Two thrust bearings in a block must be clamped by their outer rings and kept free of dust, and this part does both. Distances are from the block's front face. The bearings' 28 mm outer rings lie 1.5 mm below it, in a 28 mm bore, and may each be 0.12 mm narrow. The block has four M3 threads on a 26 mm square. A 16 mm sleeve turns through the middle, and a 16 x 22 x 3 mm lip seal must be held around it. A locknut turns 6 mm in front of the face. Screw thrust of 3,500 N can push the rings outward. Production is 1,000 a year.

The clamping must not depend on the bearings' width. The spigot is therefore 1.9 mm long for a 1.5 mm recess, and the cover stands 0.4 mm off the block. Two rings 0.12 mm narrow still leave it pressing on them, not on the block.

C45 steel bends about a third as much as aluminium of the same shape, which helps a cover only 5 mm thick to keep its grip. With the gap it reaches 5.4 mm out, 0.6 mm short of the locknut. The thrust puts 875 N on each M3 screw, and the heads are sunk 0.2 mm below the surface.

The seal presses in from the bearing side against a 1 mm lip, and the 18.5 mm opening clears the sleeve. The cover is 34 mm square, milled and blackened. Spigot, clamping face and seal seat are cut in one set-up, so the seal runs true.

The part in CadQuery (millimetres):

```python
"""Bearing cover. The origin is in the face toward the block; the spigot points to -z."""

import cadquery as cq

CLEARANCE = {3: 3.4, 5: 5.5, 6: 6.6, 8: 9}
COUNTERBORE = {3: 6, 5: 9.5, 6: 11, 8: 14}
SMALL_EDGE = 0.3
THRUST_BEARING = (12, 28, 8)  # the size of a BK12's pair; 7001B, 40 degrees, back to back
BEARING_SEAT = 17.5  # depth to the shoulder
LIP_SEAL = (16, 22, 3)
SHAFT_OPENING = 18.5
COVER_W, COVER_T, COVER_CORNER = 34, 5, 2.5
COVER_HOLES = 26
COVER_SCREW = (3, 8)
COVER_SINK = 3.2
COVER_GAP, COVER_LIP = 0.4, 1  # the cover stands off the block, so that it squeezes the outer rings even if each is 0.12 narrow
BEARING_IN = BEARING_SEAT - 2 * THRUST_BEARING[2]
SPIGOT_D, SPIGOT_L = 27.95, BEARING_IN + COVER_GAP

size = COVER_SCREW[0]
cover = (
    cq.Workplane("XY")
    .box(COVER_W, COVER_W, COVER_T, centered=(True, True, False))
    .edges("|Z")
    .chamfer(COVER_CORNER)
    .faces("<Z")
    .workplane(origin=(0, 0, 0))
    .circle(SPIGOT_D / 2)
    .extrude(SPIGOT_L)
    .faces(">Z")
    .workplane(origin=(0, 0, COVER_T))
    .hole(SHAFT_OPENING)
    .faces("<Z")
    .workplane(origin=(0, 0, -SPIGOT_L))
    .hole(LIP_SEAL[1], SPIGOT_L + COVER_T - COVER_LIP)
    .faces("<Z")
    .edges()
    .chamfer(SMALL_EDGE)
    .faces(">Z")
    .workplane(origin=(0, 0, COVER_T))
    .rarray(COVER_HOLES, COVER_HOLES, 2, 2)
    .cboreHole(CLEARANCE[size], COUNTERBORE[size], COVER_SINK)
)

result = cover
```
